Datum: the front fixing screw's axis at the underside of a 5 mm plate; y to the rear, z up.

- Job: stiffens the right edge of that plate, which carries a wafer-lifting ring and is held only at its rear.
- Plate: M3 screws come down through it at y 0 and 103.5. Its edge is 4 mm to the right of the screw line.
- Cross beam: lies under the plate's rear edge, from y 108 to 132, and is 13 mm deep. The part may bear on its front face and its underside.
- Load: at worst 17 N downward at the front screw.
- Room: the machine's deck ends 10 mm to the left of the screw line. With the lift down, the base is 65 mm below the plate.
- Needed: 60 a year, in a clean room.

A load at the front tries to tip this rib about the plate's rear edge. I let a heel reach under the cross beam, so the beam holds it down and the two M3 screws do not carry the whole moment.

The part is milled from 8 mm 6061 plate, which fits flush with the plate's edge. The front is a rib 13 mm deep. Where the slope begins, 52 mm behind the load, the stress is 17 × 52 / (8 × 13² / 6) = 4 MPa. From there it deepens towards the heel, where the moment is greatest.

A 7 mm relief in the inner corner clears the beam's edge. The heel then bears on 9 mm of the beam's underside. Below it a 12 mm wide foot ends 50.5 mm under the plate, clear of the base. Both screw holes are tapped from the top edge.

CAD program (build123d, mm):

```python
"""Plate gusset. The right rib; its heel bears under the beam. The brief's datum lies at (0, -40, 95) here."""

from collections import namedtuple
from build123d import *

UP = (0, 0, 1)
DOWN = (0, 0, -1)
RIGHT = (1, 0, 0)
BACK = (0, 1, 0)
CUT = Mode.SUBTRACT
Screws = namedtuple("Screws", "standard d length way seats sunk washer split", defaults=[0, False, 0])
CAP = "ISO4762"
PITCH = {2: 0.4, 2.5: 0.45, 3: 0.5, 4: 0.7, 5: 0.8, 6: 1}
MILL_RADIUS = 3.5
RING_PLATE_Z = (95, 100)
RIB_WIDE = 8
RIB_Y = (-46, 68)
RIB_Z = (82, RING_PLATE_Z[0])
RIB_SCREWS = Screws(CAP, 3, 12, DOWN, [(0, y, RING_PLATE_Z[1]) for y in (-40, 63.5)])
PLATE_GUSSET = [(RIB_Y[0], RIB_Z[1]), (RIB_Y[0], RIB_Z[0]), (12, RIB_Z[0]), (72, 51, 6.5), (72, 44.5), (84, 44.5), (84, RIB_Z[0]), (RIB_Y[1], RIB_Z[0]), (RIB_Y[1], RIB_Z[1])]


def outline(corners):
    """A polygon; a third number rounds that corner."""
    with BuildSketch() as sketch:
        with BuildLine():
            Polyline([c[:2] for c in corners], close=True)
        make_face()
        for x, y, radius in (c for c in corners if len(c) == 3):
            fillet(sketch.vertices().sort_by_distance((x, y, 0))[0], radius)
    return sketch.sketch


def prism(shape, span, axis="z", mode=Mode.ADD):
    """Extrudes corners or a sketch, drawn in (x, y), (x, z) or (y, z), over a span of the third axis."""
    plane, way = {"z": (Plane.XY, UP), "y": (Plane.XZ, BACK), "x": (Plane.YZ, RIGHT)}[axis]
    sketch = outline(shape) if isinstance(shape, list) else shape
    extrude(Pos(Vector(way) * span[0]) * (plane * sketch), span[1] - span[0], dir=way, mode=mode)


def rounds(starts, way, d, length, mode=Mode.ADD):
    with Locations(*[Plane(start, z_dir=way) for start in starts]):
        Cylinder(d / 2, length, align=(Align.CENTER, Align.CENTER, Align.MIN), mode=mode)


def drill(starts, way, d, depth):
    rounds(starts, way, d, depth, CUT)


def tap(*sets, through=0):
    """Tapped holes: the thread runs 1.5 pitches past the screw's tip, and the drill 3 more."""
    for s in sets:
        drill(s.seats, s.way, s.d, s.length + 1.5 * PITCH[s.d] + through)
        if not through:
            drill(s.seats, s.way, s.d - PITCH[s.d], s.length + 4.5 * PITCH[s.d])


with BuildPart() as p:
    prism(PLATE_GUSSET, (-RIB_WIDE / 2, RIB_WIDE / 2), "x")
    drill([(-RIB_WIDE / 2, RIB_Y[1] + MILL_RADIUS, RIB_Z[0])], RIGHT, 2 * MILL_RADIUS, RIB_WIDE)  # clears the beam's edge
    tap(RIB_SCREWS)

result = p.part
```
